- One of two like halves that are welded lengthwise into the innermost tube of a crane's telescopic boom. Datum: the tube's rear end.
- The tube slides 800 mm in an outer tube that is 49 mm wide and 80 mm high inside. Pads 2.6 mm thick go on all four sides.
- Fully out, 350 mm stay inside and 930 mm stand free. A 25 mm end plate is welded on the front.
- Four rear pads are held by pegs 16 mm across and 4.5 mm long, 40 mm from the rear end, in the middle of each side.
- A sensor wire runs along the tube's axis.
- Load: 270 kg, hanging 933 mm beyond the outer tube's mouth. The mouth's pads are 70 mm long.
- Rain and grease.
- 120 halves a year.

No stock tube fits the gap, so I fold each half from 5 mm S355 as an L: one web and one flange. A second half, turned over, closes the box, so one blank serves both. The box is 43 x 74 mm outside, which leaves 3 mm a side for a 2.6 mm pad and some play.

The peak moment lies over the mouth's pads: 2.65 kN × 0.97 m = 2.57 kNm. Allowing for the two rounded corners, the section has 18.2 cm³, so the steel sees about 141 MPa, well under 355 MPa.

The length is 1,280 mm, the free part plus the part that stays inside. The bends have a 7.5 mm inside radius. A 16 mm hole in web and flange takes a pad's peg, and the 5 mm wall is thicker than the peg is long, so nothing stands out inside. The flange's hole ends 1 mm from the bend, so it is drilled after folding: cut in the flat blank, it would be pulled oval and hold the peg badly.

The model, in CadQuery:

```python
"""Third extension."""

import cadquery as cq

WIDTH, HEIGHT, WALL, LENGTH = 43, 74, 5, 1280  # 3 mm for pads all round
SECTION_BEND = 7.5
PAD_PEG = 16
PAD_PEG_X = 40

w, h, t = WIDTH / 2, HEIGHT / 2, WALL

half = (
    cq.Workplane("YZ")
    .polyline([(-w, h - t), (-w, -h), (w, -h), (w, -h + t), (-w + t, -h + t), (-w + t, h - t)])
    .close()
    .extrude(LENGTH)
)
half = half.edges(cq.selectors.NearestToPointSelector((LENGTH / 2, -w, -h))).fillet(SECTION_BEND + t)
half = half.edges(cq.selectors.NearestToPointSelector((LENGTH / 2, -w + t, -h + t))).fillet(SECTION_BEND)

half = half.cut(cq.Workplane("XY", origin=(PAD_PEG_X, 0, -h)).circle(PAD_PEG / 2).extrude(t))
half = half.cut(cq.Workplane("XZ", origin=(PAD_PEG_X, -w, 0)).circle(PAD_PEG / 2).extrude(-t))

result = half
```
